- The middle section of a servo motor's body: it centres the stator and carries its 9 N m peak torque to the flange.
- Datum: joint with the front housing, z = 0; joint with the rear housing at z = 51.
- Both housings: recesses 85 mm across, 3 mm deep, each with an 85 × 1 O-ring at its mouth.
- Four M4 screws run right through, on radius 48, 28° either side of the x axis.
- Stator stack: 82.06 to 82.155 mm across, steel, from z = 6 to 69. Notches 4.2 mm wide in its back reach in to radius 38.3; one at 285° is free.
- Brake leads pass the stack's front end at radius 39.85 at most.
- Frame and stack can warm by 60 K.
- 3,000 a year.

The stack needs a firm, true seat that also leads heat away, so the frame is aluminium, gravity die cast and bored to 82 H6. The stack is shrunk in, 0.038 to 0.155 mm tight.

Warming by 60 K opens the aluminium by 11 × 10⁻⁶ × 82 × 60 = 0.054 mm more than the steel. The loosest fit would then turn. A reamed 3.98 mm hole, 12 mm behind the front joint, takes a 4 mm pin that reaches into the free notch. At 9 N m the pin carries about 230 N.

The stack stops on a shoulder only 0.8 mm high. The 80.4 mm bore in front of it leaves the brake leads their way past.

Spigots 2.8 mm long centre both housings: 84.9 mm across at the front, 84.82 ± 0.02 mm at the rear. The rear one is cut together with the bore, and the front one is turned from that bore.

The rear spigot is the smaller because the stack spreads it. Its wall is only 1.41 mm thick and gives way to the steel inside it: of the tightest fit's 0.155 mm, at least 0.11 mm reaches its outside. A spigot of 84.9 mm would grow to 85.01 mm or more, against a recess of 85 mm. From 84.84 mm, the largest allowed, even the full 0.155 mm leaves it just under 85 mm.

Outside, the round body grows from 92 mm at the rear by 1° of draft. Two flat pads give the screw holes their metal.

The part in build123d (millimetres):

```python
"""Stator frame, drawn about the shaft's axis: the joint with the front housing lies at z = 10, that with the rear housing at z = 61."""

import math
from functools import cache
from build123d import *

DRAFT = 1
GRAVITY_STOCK = 1.2
GRAVITY_R = 1.5
M4_CLEAR = 4.5
FLANGE_W = 113
FLANGE_T = 10
BODY_D = 92  # at the rear joint
SEAM_Z = 61
PAD_X, PAD_W, PAD_EDGE_R = 47, 53, 1.5
TIE_R, TIE_ANGLE = 48, 28
SPIGOT_D, SPIGOT_L, SPIGOT_PLAY, REAR_PLAY = 85, 2.8, 0.1, 0.18  # more at the rear, where the stator's shrink fit takes up as much as 0.155; turned within 0.02
STATOR_STOP_D = 80.4
PIN_L = 6
PIN_HOLE = 3.98
PIN_AT = 39.5
PIN_Z = 22
STACK_Z = 16
STATOR_D = 82
STATOR_TURN = 15
PIN_ANGLE = STATOR_TURN + 270


def tan(degrees):
    return math.tan(math.radians(degrees))


def polar(radius, degrees, z=0):
    return Vector(radius * math.cos(math.radians(degrees)), radius * math.sin(math.radians(degrees)), z)


def spots(radius, angles, z=0):
    """Places on a circle, each turned so that its x points outward."""
    return [Location(polar(radius, a, z), (0, 0, a)) for a in angles]


TIE_ANGLES = (TIE_ANGLE, 180 - TIE_ANGLE, 180 + TIE_ANGLE, 360 - TIE_ANGLE)
BOTTOM = (Align.CENTER, Align.CENTER, Align.MIN)


def section(*points):
    """Half section of a round piece, from (diameter, z) points."""
    return Plane.XZ * Face(Wire.make_polygon([(d / 2, z) for d, z in points]))


def rims(part, z, diameter):
    """The round edges of that diameter at that height."""
    return [e for e in part.edges().filter_by(GeomType.CIRCLE) if abs(e.arc_center.Z - z) < 0.01 and abs(2 * e.radius - diameter) < 0.2]


def body_outline(z):
    """The round body with its two pads at z; it narrows toward the rear by the draft."""
    grow = (SEAM_Z - z) * tan(DRAFT)
    with BuildSketch() as outline:
        Circle(BODY_D / 2 + grow)
        RectangleRounded(2 * (PAD_X + grow), PAD_W + 2 * grow, PAD_EDGE_R + grow)
        fillet([v for v in outline.vertices() if abs(v.X) < PAD_X - 2 * PAD_EDGE_R], 2 * PAD_EDGE_R - grow)
    return Pos(0, 0, z) * outline.sketch


FRAME_FRONT_Z, FRAME_REAR_Z = FLANGE_T - SPIGOT_L, SEAM_Z + SPIGOT_L


@cache
def stator_frame_casting():
    stock = GRAVITY_STOCK
    z0, z1, bore = FRAME_FRONT_Z - stock, FRAME_REAR_Z + stock, STATOR_D - 2 * stock
    with BuildPart() as casting:
        loft([body_outline(FLANGE_T - stock), body_outline(SEAM_Z + stock)], ruled=True)
        revolve(section((0, z0), (SPIGOT_D + 2 * stock, z0), (SPIGOT_D + 2.5 * stock, FLANGE_T - stock), (SPIGOT_D + 2.5 * stock, SEAM_Z + stock), (SPIGOT_D + 2 * stock, z1), (0, z1)))
        fillet(rims(casting, FLANGE_T - stock, SPIGOT_D + 2.5 * stock) + rims(casting, SEAM_Z + stock, SPIGOT_D + 2.5 * stock), GRAVITY_R)
        revolve(section((0, z0), (bore - 2 * (z1 - z0) * tan(DRAFT), z0), (bore, z1), (0, z1)), mode=Mode.SUBTRACT)
    return casting.part


def spigot(end_z, shoulder_z, play=SPIGOT_PLAY):
    """Outline of a spigot of the frame, from its end to the outside of its shoulder."""
    d, way = SPIGOT_D - play, math.copysign(1, shoulder_z - end_z)
    return [(d - 0.6, end_z), (d, end_z + way * 0.3), (d, shoulder_z), (FLANGE_W, shoulder_z)]


PIN = Location(Plane(polar(PIN_AT, PIN_ANGLE, PIN_Z), z_dir=polar(1, PIN_ANGLE)))
FRAME_BORE = [(STATOR_D + 0.6, FRAME_REAR_Z), (STATOR_D, FRAME_REAR_Z - 0.3), (STATOR_D, STACK_Z), (STATOR_STOP_D, STACK_Z), (STATOR_STOP_D, FRAME_FRONT_Z)]

with BuildPart() as frame:
    add(stator_frame_casting())
    revolve(section(*FRAME_BORE, *spigot(FRAME_FRONT_Z, FLANGE_T), *spigot(FRAME_REAR_Z, SEAM_Z, REAR_PLAY)[::-1]), mode=Mode.INTERSECT)
    with Locations(*spots(TIE_R, TIE_ANGLES)):
        Hole(M4_CLEAR / 2)
    with Locations(PIN):
        Cylinder(PIN_HOLE / 2, 2 * PIN_L, align=BOTTOM, mode=Mode.SUBTRACT)

result = frame.part
```
